One side of a lift table's bottom frame needs a guide for the scissors' running roller, 57 mm in diameter, 50 mm long and chamfered 6 mm at its outer end, which presses down with up to 5 kN and must not lift out or run off outwards. The guide joins two cross tubes whose facing sides are 1,017 mm apart; measured from the rear one, the roller's axis travels from 673 to 959 mm, and a rail tube to be joined to the guide has its underside 35.5 mm above that axis. The roller arrives already mounted on its frame after both cross tubes are welded on, and with the table closed a pivot nut with a 28 mm collar stands 511 mm from the rear tube, 49.4 mm above the roller's axis, reaching to 24 mm inboard of the roller's outer end, with its bolt 3 mm further; 400 are needed a year.

The roller must be held below, above and on its outer side, while its shaft needs the inner side open. That is a channel lying on its side: 70 x 35 x 6 in S355, sawn to 1,017 mm, welded and painted. Its 58 mm inside height gives the roller 1 mm of play, and the roller's chamfer clears the channel's root radius of 6 mm.

Both ends are closed when the roller comes, so it enters from below. A 62 mm gate is milled through the lower flange, from 580 to 642 mm. The roller's line of contact never comes nearer than 673 mm, so it always runs on whole flange.

The nut's collar reaches down to 49.4 - 14 = 35.4 mm above the axis, level with the channel's top, and would touch the upper flange. A notch 44 mm wide and 9 mm deep in that flange's edge clears both collar and bolt tip.

CAD program (CadQuery, mm):

```python
"""Near channel, drawn on its back: open side up (+z), lower flange at +y, x forward from the middle of its length.

The X values below count from a point 439 mm ahead of the rear tube's facing side. The root radius of 6 mm is left out.
"""

from math import cos, radians
import cadquery as cq

ARM = 900
LOW = 6.3
PIVOT_X = -375
REAR_X = -509
FRONT_X = 648
CROSS_BOX = (140, 80, 5, 10)
CHANNEL = (70, 35, 6)
CHANNEL_X, CHANNEL_L = (REAR_X + FRONT_X) / 2, FRONT_X - REAR_X - CROSS_BOX[0]
GATE_X, GATE_W, GATE_DEEP = 172, 62, 29  # gap in the lower flange by which the rollers go in
NOTCH_X, NOTCH_W, NOTCH_DEEP = PIVOT_X + ARM / 2 * cos(radians(LOW)), 44, 9  # in the upper flange, under the middle axle's nut when closed


def channel(length):
    w, h, wall = CHANNEL
    inside = (
        cq.Workplane("XY", origin=(0, 0, wall))
        .rect(length, w - 2 * wall)
        .extrude(h)
    )
    return cq.Workplane("XY").rect(length, w).extrude(h).cut(inside)


lower = 1

piece = channel(CHANNEL_L)
for x, side, width, depth in ((GATE_X, lower, GATE_W, GATE_DEEP), (NOTCH_X, -lower, NOTCH_W, NOTCH_DEEP)):
    gap = (
        cq.Workplane("XY", origin=(x - CHANNEL_X, side * CHANNEL[0] / 2, CHANNEL[1]))
        .rect(width, 4 * CHANNEL[2])
        .extrude(-depth)
    )
    piece = piece.cut(gap)

result = piece
```
